This member forms the left side of a soldering machine's base and carries a column of its portal. Positions are (Y from the machine's front, Z above the bench), in mm.

- It fills Y 50 to 628 and Z 20 to 130, between cross-bar ends inside and a side plate outside, 25 apart.
- Seven bars take M6 screws from outside, with no head standing out: Y 84, 354, 615.5 at Z 31.9; Y 66, 222, 340, 615.5 at Z 113.65.
- The column outside takes four M6 screws at Y 489 and 560, Z 55 and 90, and 4 mm dowels at (503, 55) and (503, 90).
- The side plate takes M4 at (90, 90), (340, 55), (595, 90).
- Inside, M4 at (170, 90), (290, 90), (470, 90) for clips and (495, 55) for earth.
- A 24 mm cable sleeve crosses at (544, 72.5).
- A stopped head jolts each column sideways with 335 N at Z 537.
- 200 a year.

Nearly all the interfaces lie on a few heights along 578 mm, so a constant section suits the piece: a 6063-T6 extrusion, sawn, drilled in a jig and anodised.

Two solid ribs, 10 mm high, run at Z 55 and 90. They give the column's M6 threads 17 mm of depth and hold the dowels and M4 threads too. The jolt tips the column about its foot: 335 N × 517 mm, shared by bolts 35 and 70 mm above it, pulls each upper bolt with about 1 kN. A 5 mm wall alone would give the thread only five turns.

Three chambers with 5 mm side walls save weight between the ribs. The bar screws use them: each head passes a 10.8 mm hole in the outer wall and seats on the inner one, so the side plate lies flat. The 24 mm cable hole fits the middle chamber, 0.5 mm clear of each rib. A T-slot runs along the top.

The part in CadQuery (millimetres):

```python
"""Side rail left."""

import cadquery as cq

STOUT = 1.9
PLATE_6 = 6.35
PITCH = {3: 0.5, 4: 0.7, 5: 0.8, 6: 1, 8: 1.25}
CLEAR = {3: 3.4, 4: 4.5, 5: 5.5, 6: 6.6}
COUNTERBORE = {3: 6.2, 4: 7.8, 5: 9.5, 6: 10.8}
DOWEL_TIGHT = 3.98
DOWEL_LEAD_IN = 0.4
RISER_GROMMET = 24
FOOT_H = 20
DECK_Z = 130
FASCIA_D = 50
FRAME_Y = 628
SIDE_W = 25
RIB_Z = (55, 90)  # screw ribs in the side rails
BAR_H = 20
REAR_BAR_Y = 615.5
LOW_BAR_Y, TOP_BAR_Y = (84, 354, REAR_BAR_Y), (66, 222, 340, REAR_BAR_Y)  # the first low bar leaves room for the terminals of the switches in the machine's front
FLOOR_Z = FOOT_H + STOUT
BAR_Z = (FLOOR_Z + BAR_H / 2, DECK_Z - PLATE_6 - BAR_H / 2)
BARS = [(y, z) for row, z in zip((LOW_BAR_Y, TOP_BAR_Y), BAR_Z) for y in row]
CHEEK_SCREWS = [(90, RIB_Z[1]), (340, RIB_Z[0]), (595, RIB_Z[1])]
RISER_Y, REAR_Z = 544, 72.5  # the cable way into the column, midway between the ribs
RAIL_EARTH = (495, RIB_Z[0])
MAINS_CLIPS = [(y, RIB_Z[1]) for y in (470, 290, 170)]
COLUMN_WALL = 5
COLUMN_BOLTS = [(y, z) for y in (489, 560) for z in RIB_Z]
COLUMN_WEBS = (475, 503)  # solid webs that take screws
COLUMN_DOWELS = [(COLUMN_WEBS[1], z) for z in RIB_Z]


def on(side, level, points):
    """Places on the face at x = level that looks toward side (1 or -1); the points give y and z."""
    return [cq.Location(cq.Plane((level, y, z), (0, 1, 0), (side, 0, 0))) for y, z in points]


def bore(level, points, d, depth):
    """Round cutters that run from x = level toward +X."""
    return cq.Workplane("YZ", origin=(level, 0, 0)).pushPoints(points).circle(d / 2).extrude(depth)


def turned(places, profile):
    """Cutters turned from a profile of radii and heights, one at each place."""
    tool = cq.Workplane("XZ").polyline(profile).close().revolve(360, (0, 0, 0), (0, 1, 0)).val()
    return cq.Workplane("XY").pushPoints(places).eachpoint(lambda place: tool.moved(place), True)


def tap(places, m, depth):
    """A blind thread; its core hole goes three pitches deeper."""
    core = round(m - PITCH[m], 1)
    core_depth = depth + 3 * PITCH[m]
    return turned(places, [
        (0, 0),
        (m / 2, 0),
        (m / 2, -depth),
        (core / 2, -depth),
        (core / 2, -core_depth),
        (0, -core_depth - 0.3 * core),
    ])


def dowel_hole(places, d, depth):
    """A blind hole with a lead-in, that ends in the drill's point."""
    return turned(places, [
        (0, 0),
        (d / 2 + DOWEL_LEAD_IN, 0),
        (d / 2, -DOWEL_LEAD_IN),
        (d / 2, -depth),
        (0, -depth - 0.3 * d),
    ])


def bar(width, low, high):
    """A bar along the whole rail, in the middle of its width."""
    return (
        cq.Workplane("XZ", origin=(-SIDE_W / 2, FRAME_Y, (low + high) / 2))
        .rect(width, high - low)
        .extrude(FRAME_Y - FASCIA_D)
    )


rail = bar(SIDE_W, FOOT_H, DECK_Z)
for low, high in ((FOOT_H + 4, RIB_Z[0] - 5), (RIB_Z[0] + 5, RIB_Z[1] - 5), (RIB_Z[1] + 5, DECK_Z - 9)):  # chambers
    rail = rail.cut(bar(SIDE_W - 2 * COLUMN_WALL, low, high).edges("|Y").fillet(1.5))
rail = rail.cut(bar(6, DECK_Z - 2, DECK_Z)).cut(bar(11, DECK_Z - 6, DECK_Z - 2))  # T-slot

result = (
    rail
    .cut(bore(-SIDE_W, BARS, COUNTERBORE[6], COLUMN_WALL))
    .cut(bore(-COLUMN_WALL, BARS, CLEAR[6], COLUMN_WALL))
    .cut(tap(on(-1, -SIDE_W, COLUMN_BOLTS), 6, 17))
    .cut(tap(on(-1, -SIDE_W, CHEEK_SCREWS) + on(1, 0, MAINS_CLIPS + [RAIL_EARTH]), 4, 9))
    .cut(dowel_hole(on(-1, -SIDE_W, COLUMN_DOWELS), DOWEL_TIGHT, 11))
    .cut(bore(-SIDE_W, [(RISER_Y, REAR_Z)], RISER_GROMMET, SIDE_W))
)
```
